- Joins a hand lever to the magnet rotor of a lifter, and carries the rotor's front bearing.
- Datum: the end face of the rotor's two steel shoes, z outwards on the rotor axis.
- Shoes: 25.6 apart, M6 threads at (±28, ±18), 6 mm dowels at (±33, 3). They are opposite poles and must not be bridged.
- Body bore: 80. During assembly this part must keep the shoes, 79.4 across, off it.
- Bearing: 50 x 72 x 12, starting at z 19.4 and fitted from the front.
- Cover: opening of 56, outer face at z 34.5.
- Lever: a 22.94 spigot square to the axis at z 67.5, reaching 12 past it, set 7° round from the shoes' x direction. It has a flat for a clamping screw on its outer side, 8.5 from its axis.
- Torque: 120 N m. Damp air.
- Quantity: 2,000 a year.

Because it touches both poles, the shaft is austenitic 304, which also resists damp. It is turned in one piece from bar, so journal and flange run true.

The flange is 79.7 across, larger than the shoes, so it touches the bore first during assembly. A tongue 25.4 wide and 4 high fits between the shoes and backs up the dowels.

The journal is 50.01 for a light press. The hub is 43, so the bearing slides over it. A 23 cross socket takes the lever and stops 14 past the axis, leaving 10 mm of wall on each side. The screw and dowel pattern is turned 7° from the socket, which sets the lever's angle.

An M12 thread runs in from the front to the socket, for a screw that bears on the lever's flat. Its mouth is opened to 13.5 for 4.5 mm to take the screw's unthreaded neck.

The part in CadQuery (millimetres):

```python
"""Hub shaft. Front flange, journal and hub in one piece; the lever's socket opens along x."""

import cadquery as cq

LENGTH = 249
SLOT_WIDTH = 25.6  # room for the magnets' tolerance, weld shrinkage and epoxy
BORE_D, AIR_GAP = 80, 0.3
LEAD_IN = 0.5
METRIC = {6: (1, 10, 5, 6.6), 8: (1.25, 13, 6, 9), 10: (1.5, 16, 8, 11), 12: (1.75, 18, 10, 13.5)}
COVER_T = 5
SPIGOT_LENGTH = 10
FRONT_BEARING = (50, 57, 72)
JOURNAL_FIT = 0.01
END_FLOAT = 0.1
SHOE_LENGTH = 190
SHOE_THREAD = 6
SHOE_SCREW_X, SHOE_SCREW_Z = 28, 18
DOWEL_D = 6
DOWEL_X = 33
DOWEL_Z = 3  # off the middle, so that a flange fits one way only
DOWEL_FIT = 0.02  # reamed this much under for a press, over for a slip
FLANGE_D, FLANGE_T = BORE_D - AIR_GAP, 10  # with a cover off, these non-magnetic rims keep the shoes off the bore
TONGUE_WIDTH, TONGUE_HEIGHT, TONGUE_EDGE = SLOT_WIDTH - 0.2, 4, 0.4  # backs up the dowels between the shoes
JOURNAL_SHOULDER = 2.5
HUB_D, HUB_PROUD, HUB_EDGE = 43, 56.5, 1.5
HUB_THREAD = 12
HUB_COUNTERBORE = 4.5  # takes the screw's unthreaded neck
SOCKET_D, SOCKET_PAST = 23, 14  # the lever's cross bore ends this far past the axis
LEVER_PROUD, LEVER_ANGLE = 33, 7
PIN_EDGE = 1
END_Y = LENGTH / 2
FACE_Y = END_Y + COVER_T
BEARING_Y = END_Y - SPIGOT_LENGTH
SHOE_Y = SHOE_LENGTH / 2
JOURNAL_AT = BEARING_Y - END_FLOAT - SHOE_Y  # flange stations are measured from the shoe's end
HUB_START = FACE_Y - SHOE_Y
HUB_END = HUB_START + HUB_PROUD
SOCKET_AT = HUB_START + LEVER_PROUD
SHOE_SCREWS = [(side * SHOE_SCREW_X, up * SHOE_SCREW_Z) for side in (1, -1) for up in (1, -1)]
SHOE_DOWELS = [(DOWEL_X, DOWEL_Z), (-DOWEL_X, DOWEL_Z)]


def flange_outline(bearing):
    """Half section of a rotor flange, from its tongue to the start of its journal."""
    rim, shoulder = FLANGE_D / 2, bearing[0] / 2 + JOURNAL_SHOULDER
    return [(0, -TONGUE_HEIGHT), (rim - LEAD_IN, -TONGUE_HEIGHT), (rim, LEAD_IN - TONGUE_HEIGHT), (rim, FLANGE_T - LEAD_IN), (rim - LEAD_IN, FLANGE_T),
            (shoulder, FLANGE_T), (shoulder, JOURNAL_AT), ((bearing[0] + JOURNAL_FIT) / 2, JOURNAL_AT)]


def hub_outline():
    journal = (FRONT_BEARING[0] + JOURNAL_FIT) / 2
    return flange_outline(FRONT_BEARING) + [(journal, HUB_START - PIN_EDGE), (journal - PIN_EDGE, HUB_START), (HUB_D / 2, HUB_START), (HUB_D / 2, HUB_END), (0, HUB_END)]


def flange(blank, clocking):
    """A turned blank with the tongue, screw holes and dowel holes for the shoes, turned by clocking."""
    beside_tongue = (
        cq.Workplane("XY")
        .rarray(TONGUE_WIDTH + FLANGE_D, 1, 2, 1)
        .rect(FLANGE_D, FLANGE_D)
        .extrude(-TONGUE_HEIGHT)
    )
    screws = cq.Workplane("XY").pushPoints(SHOE_SCREWS).circle(METRIC[SHOE_THREAD][3] / 2).extrude(FLANGE_T)
    dowels = cq.Workplane("XY").pushPoints(SHOE_DOWELS).circle((DOWEL_D + DOWEL_FIT) / 2).extrude(FLANGE_T)
    return (
        blank.cut(beside_tongue)
        .faces("<Z").edges("%LINE").chamfer(TONGUE_EDGE)
        .cut(screws)
        .cut(dowels)
        .rotate((0, 0, 0), (0, 0, 1), clocking)
    )


blank = (
    cq.Workplane("XZ")
    .polyline(hub_outline())
    .close()
    .revolve(360, (0, 0), (0, 1))
    .faces(">Z").edges().fillet(HUB_EDGE)
)
socket = (
    cq.Workplane("YZ", origin=(HUB_D / 2, 0, SOCKET_AT))
    .circle(SOCKET_D / 2)
    .extrude(-(HUB_D / 2 + SOCKET_PAST))
)

result = (
    flange(blank, -LEVER_ANGLE)
    .cut(socket)
    .faces(">Z").workplane(origin=(0, 0, HUB_END))
    .cboreHole(HUB_THREAD, METRIC[HUB_THREAD][3], HUB_COUNTERBORE, HUB_END - SOCKET_AT)
)
```
